- Joins a process head to a robot's tool flange. Datum: the flange's axis.
- Flange, 160 across: six M10 threads on a 125 circle, the first at 30°, and a 10 mm dowel at radius 62.5, at 0°.
- Head: a flat back with M8 threads at (±50, ±110), which must lie flush on the adapter.
- Behind the flange the robot's body is 184 across, so screws outside that can be reached from the back.
- Load: up to 180 kg centred 300 in front of the flange.
- Its own weight counts against the payload.
- 1,500 a year, in wet and dusty halls.

The two bolt patterns don't overlap: the head's screws sit 121 from the axis, outside the flange. A flat plate between them is enough. Its flange screws go in first from the front, then the head's from behind.

The front has to stay flush, so the M10 heads sink into counterbores 11 deep. With 9 left under them the plate is 20 thick, and strength follows easily. The load makes 180 × 9.81 × 0.3 = 530 N m. Across 220 that is 2.4 kN on each pair of head screws, 47.5 from the nearest flange screw, and bends a section of 236 × 20 to about 7 MPa. Across 100 it is 5.3 kN, and twists it to about 9.

6061-T6 keeps it to about 3 kg; steel would take three times that from the payload. The 236 × 248 outline is cut by laser, then the plate is counterbored and drilled. The dowel hole is reamed, so a refitted adapter goes back the same way round. One dowel doesn't fix its angle, though: the M10 screws have 0.5 of play all round in their 11 holes, the farthest 121 from the dowel, so the plate can swing 0.24° either way. The head's M8 screws have as much play in their 9 holes. The head's working point must therefore be measured again after each refit.

The model, in CadQuery:

```python
"""Head adapter."""

import cadquery as cq

CLEARANCE = {3: 3.4, 4: 4.5, 5: 5.5, 6: 6.6, 8: 9, 10: 11, 12: 13.5, 16: 17.5, 20: 22}


def corners(x, y):
    return [(x, y), (-x, y), (-x, -y), (x, -y)]


FLANGE_DOWEL = [(62.5, 0)]
ISO_HOLES = (125 / 2, 30, 360, 6)  # ISO 9409-1-125-6-M10
ADAPTER_T, HEAD_SCREWS = 20, corners(50, 110)

plate = (
    cq.Workplane("XY")
    .rect(2 * 118, 2 * 124)
    .extrude(ADAPTER_T)
    .edges("|Z")
    .fillet(10)
)

result = (
    plate.faces(">Z")
    .workplane(origin=(0, 0, ADAPTER_T))
    .polarArray(*ISO_HOLES)
    .cboreHole(CLEARANCE[10], 18, 11)
    .faces(">Z")
    .workplane(origin=(0, 0, ADAPTER_T))
    .pushPoints(HEAD_SCREWS)
    .hole(CLEARANCE[8])
    .faces(">Z")
    .workplane(origin=(0, 0, ADAPTER_T))
    .pushPoints(FLANGE_DOWEL)
    .hole(10)
)
```
